A grinding fixture's spindle head has a T-groove round its rim, in which two adjustable stops are clamped. The shop's lathes can't undercut, so the groove's rear lip becomes a separate part. Measure z backwards from the head's rear shoulder.

- Seat: shoulder face, 56 to 73 mm across, at z = 0. Behind it runs a ground cylinder of 56.04 mm.
- Groove to complete: the front lip ends at z = -8.25 and the mouth is 5.5 mm wide. Inside, the groove is 86 mm across and reaches back to z = 0. The rim is 92 mm across.
- Seal: a fixed ledge at z = 7.2 carries a felt ring, 60 to 72 mm across. This part turns against the felt and squeezes it to 2.2 mm.
- A fixed upright begins at z = 5.5 and must not be touched.
- Load: a nut pulls outward under both lips with 0.7 kN, and the stops pass on 6.2 N m.
- Grit and coolant, daily. It is never removed.
- 300 a year.

The groove needs a rear lip that a lathe can reach, so the lip is cut on a loose ring while its recess is still open. The recess is 86 mm across and 2.75 mm deep, and a plain boring tool cuts it from the front face. That leaves a lip 3 mm thick, ending 5.5 mm from the front one.

The ring is turned from O1, hardened and ground, because nuts slide under its lip and gritty felt rubs on its rear face.

Its 5 mm web sits against the shoulder. The rear face then lies at z = 5, which squeezes the felt to 2.2 mm and leaves 0.5 mm of air to the upright.

The bore is 56.00 mm, so the ring is shrunk on with 0.04 mm of interference and needs no screw holes in the face that rubs on the felt. Heated to 150 °C it grows by 56 x 0.0000115 x 130 = 0.08 mm and slips on freely. Both outer rims have 0.5 mm chamfers. The bore's front edge has one too: left sharp, it would ride on the small radius that grinding leaves at the foot of the shoulder, and hold the web off its seat by up to that radius. The head's designer is asked to keep the radius below 0.5 mm.

The part in CadQuery (millimetres):

```python
"""Lip ring, drawn from its lip's front edge: z = 0 here is z = -2.75 from the head's shoulder.

GROOVE_Z and RIM_Z are counted from the upright's front face.
"""

import cadquery as cq

EDGE = 0.5
SHOULDER_D = 56
FACE_GAP = 0.5
HEAD_D = 92
GROOVE_Z, GROOVE_W = -11, 5.5
TEE_W = 11
TEE_OUT = 43
RIM_Z = GROOVE_Z - GROOVE_W / 2
UNDERCUT, LIP_RING_T = (TEE_W - GROOVE_W) / 2, -FACE_GAP - RIM_Z - GROOVE_W

# the rear half of the stops' T-groove, shrunk onto the head, as the lathe has no undercutting blade
ring = (
    cq.Workplane("XY")
    .circle(HEAD_D / 2)
    .extrude(LIP_RING_T)
    .edges("%CIRCLE")
    .chamfer(EDGE)
    .faces("<Z")
    .workplane(origin=(0, 0, 0))
    .cboreHole(SHOULDER_D, 2 * TEE_OUT, UNDERCUT)
    # the bore's front edge clears the radius at the foot of the head's shoulder
    .edges(cq.selectors.RadiusNthSelector(0))
    .edges("<Z")
    .chamfer(EDGE)
)

result = ring
```
